- Two small levers inside a switch box each turn on one of these: the hook that holds the cover shut, and an interlock lever.
- Each pin stands on the inside of a 1.5 mm steel wall with a 6.1 mm hole. The outside should end up flush.
- Both levers are 3 mm thick with an 8.3 mm bore, and swing less than 25°. They must turn freely close to the wall and come off for service.
- The product already uses DIN 6799 size 5 E-clips, 0.7 mm thick.
- Hook: a full 250 N pull on the cover's handle, straight outward beside the hook, puts about 250 N on it. The hook is cranked, so this acts about 7.2 mm from the wall.
- Interlock lever: 80 N, 6 mm from the wall.
- Dry indoor air, 3,000 a year.

One pin can serve both levers, since bore, thickness and wall are the same; the hook sets the strength. It is turned from S235, which is easily welded to the thin wall. It goes in before the box is powder-coated, with the journal masked so that the lever stays free.

- **Spigot:** 6 mm by 1.4 mm, just short of the outer face, so it can be plug-welded from outside and dressed flush. The step up to the journal seats on the wall and sets the pin square.
- **Journal:** 8 mm by 3.3 mm, which gives the lever 0.3 mm of play both across and along the pin.
- **Groove:** 5 mm across and 0.8 mm wide for the E-clip, with a 1.2 mm land beyond it. The lever comes off without touching the weld.

The spigot at the wall is the critical section. 250 N x 7.2 mm is 1.8 N·m; over 21 mm³ that is about 85 MPa, well inside S235 even if the hook gets no support from the wall.

The part in build123d (millimetres):

```python
"""Pivot pin."""

from build123d import *

THICK = 3
PLAY = 0.3
CLIP_D = 5
GROOVE = 0.8
PIVOT_D = 8
PIVOT_SPIGOT = 6
SPIGOT_L = 1.4
UP = (Align.CENTER, Align.CENTER, Align.MIN)


def stepped(*steps):
    """A round piece from z = 0 upward; each step is a diameter and a length."""
    with BuildPart() as piece:
        z = 0
        for d, length in steps:
            with Locations((0, 0, z)):
                Cylinder(d / 2, length, align=UP)
            z += length
        rims = piece.edges().filter_by(GeomType.CIRCLE).sort_by(Axis.Z)
        chamfer(rims[-1], 0.3)
    return piece.part


def clipped(d, length):
    """A journal that ends in the groove for an E-clip."""
    return [(d, length), (CLIP_D, GROOVE), (d, CLIP_LAND)]


JOURNAL_L, CLIP_LAND = THICK + PLAY, 1.2
PIVOT_STEPS = [(PIVOT_SPIGOT, SPIGOT_L), *clipped(PIVOT_D, JOURNAL_L)]

result = stepped(*PIVOT_STEPS)
```
